Between a robot wrist's neck and the tool flange's bearing, this ring houses the roll gear and passes its torque to the neck. x is measured along the roll axis from the wrist centre.

- Neck: face at x = 44, Ø62, closed with liquid flange sealant. Eight M2.5 screws on Ø55, at 45°, 75°, 105° and 135° and opposite, pass through into it.
- Gear's toothed ring: Ø50, x = 41.5 to 48.5, partly sunk in the neck. Eight M3 × 12 on Ø44, every 30° except 0°, 90°, 180° and 270°; two Ø3 pins at 90° and 270°.
- Flexing cup inside: Ø35.3.
- Bearing ring: Ø61.2, face at x = 58, with a Ø50 recess 2.3 deep that also takes a 48 × 1 O-ring. A Ø45.6 inner ring turns inside it.
- Four more M2.5 screws, at 15°, 165°, 195° and 345° on Ø55, end here.
- All these screws are class 12.9, the M3 tightened to 1.8 N m and the M2.5 to 1.1 N m.
- Emergency torque 65 N m; outside wiped with alcohol.

The ring shows on the outside and is wiped, so it is stainless 303, turned from tube to the neck's 62 mm.

The gear's toothed ring does the centring. It stands 2.5 mm in the neck and 4.5 mm in a ground 50 mm seat here, so no separate register is needed. Behind the seat the bore narrows to 38 mm. This gives the cup 1.35 mm of room and leaves metal for the M3 threads, with 1.5 mm inside them. It opens to 47 mm near the bearing, to clear the turning ring.

Friction carries the torque, taken at 0.15. Eight M3 screws at 3.5 kN give 92 N m, and eight M2.5 at 2.5 kN give 82 N m, both above 65. Two dowels, tight in this ring, back them up.

A spigot of 49.97 mm, 1.5 mm long, centres the bearing and leaves 0.8 mm of its recess for the O-ring.

CAD program (CadQuery, mm):

```python
"""Gear housing ring. z here is the brief's x, from the wrist centre."""

import math
import cadquery as cq

EDGE = 0.3  # lead-in on turned edges
SLIP = 0.03  # off a spigot or a sliding seat
PRESS = 0.02
PITCH = {2.5: 0.45, 3: 0.5, 4: 0.7, 5: 0.8}  # ISO 261 coarse
CLEAR = {2.5: 2.9, 3: 3.4, 4: 4.5, 6: 6.6}  # ISO 273 medium
DRILL_POINT = 0.3  # height of a 118 degree point, in diameters
TAP_DEPTH = 6
REAM = 0.2  # what a reamer takes
DOWEL_D = 3
DOWEL_TIGHT = DOWEL_D - PRESS
TWELVE = [15 + 30 * k for k in range(12)]  # angles of the M2.5 screws
NECK_FACE = 44
OUTPUT_D = 62
SPLINE6_D = 50
SPLINE6_PCD = 44
SPLINE6_SCREWS = [a for a in range(0, 360, 30) if a % 90]
NECK_DOWELS = [90, 270]
RING_DOWEL_DEPTH = 4
SPLINE6_END = 48.5
BAND_Z = 58
OUTPUT_PCD = 55
UNIT_SCREWS = [15, 165, 195, 345]  # hold the gear together
NECK_SCREWS = [a for a in TWELVE if a not in UNIT_SCREWS]
SPIGOT_D, SPIGOT_H, CUP_ROOM_D = 50, 1.5, 38
SEAL6 = (40, 47, 4)


def polar(r, angle):
    return r * math.cos(math.radians(angle)), r * math.sin(math.radians(angle))


def circle_of(pcd, angles):
    return [polar(pcd / 2, a) for a in angles]


def stepped(z, *steps, bore=False, edge=EDGE):
    """A turned contour as (radius, z), from z through steps of (diameter, end). Exposed corners are chamfered."""
    way, points = -1 if bore else 1, []
    radii = [None, *(d / 2 for d, _ in steps), None]
    for k, (d, end) in enumerate(steps):
        r = d / 2
        first, last = (edge if other is None else min(edge, max(way * (r - other), 0) / 2) for other in (radii[k], radii[k + 2]))
        points += [(r - way * first, z), (r, z + first)] if first else [(r, z)]
        points += [(r, end - last), (r - way * last, end)] if last else [(r, end)]
        z = end
    return points


def bored(z, *steps, edge=EDGE):
    return stepped(z, *steps, bore=True, edge=edge)


def round_body(points):
    return cq.Workplane("XZ").polyline(points).close().revolve(360, (0, 0), (0, 1))


def core_depth(d, depth):
    """How deep a tapped hole is drilled."""
    return depth + 2 * PITCH[d]


def tapped_hole(d, depth=TAP_DEPTH, point=DRILL_POINT):
    core, deep = d - PITCH[d], core_depth(d, depth)
    return round_body([(0, -deep - point * core), (core / 2, -deep), (core / 2, -depth), (d / 2, -depth), (d / 2, 0), (0, 0)]).val()


def pilot_drill(d):
    """The drill that goes before a reamer."""
    return round(d - REAM, 1)


def reamed_hole(d, depth, point=DRILL_POINT):
    pilot, deep = pilot_drill(d), depth + 1
    return round_body([(0, -deep - point * pilot), (pilot / 2, -deep), (pilot / 2, -depth), (d / 2, -depth), (d / 2, 0), (0, 0)]).val()


OUTSIDE = stepped(NECK_FACE, (OUTPUT_D, BAND_Z), (SPIGOT_D - SLIP, BAND_Z + SPIGOT_H))
BORE = bored(NECK_FACE, (SPLINE6_D, SPLINE6_END), (CUP_ROOM_D, BAND_Z - 0.5), (SEAL6[1], BAND_Z + SPIGOT_H))

band_face = cq.Workplane("XY", origin=(0, 0, BAND_Z))
spline6_face = cq.Workplane(cq.Plane(origin=(0, 0, SPLINE6_END), xDir=(1, 0, 0), normal=(0, 0, -1)))

unit_tap = tapped_hole(2.5)
spline6_tap = tapped_hole(3)
dowel_hole = reamed_hole(DOWEL_TIGHT, RING_DOWEL_DEPTH)

ring = (
    round_body(OUTSIDE + BORE[::-1])
    .copyWorkplane(band_face)
    .pushPoints(circle_of(OUTPUT_PCD, NECK_SCREWS))
    .circle(CLEAR[2.5] / 2)
    .cutThruAll()
    .copyWorkplane(band_face)
    .pushPoints(circle_of(OUTPUT_PCD, UNIT_SCREWS))
    .cutEach(lambda loc: unit_tap.moved(loc), True)
    .copyWorkplane(spline6_face)
    .pushPoints(circle_of(SPLINE6_PCD, SPLINE6_SCREWS))
    .cutEach(lambda loc: spline6_tap.moved(loc), True)
    .copyWorkplane(spline6_face)
    .pushPoints(circle_of(SPLINE6_PCD, NECK_DOWELS))
    .cutEach(lambda loc: dowel_hole.moved(loc), True)
)

result = ring
```
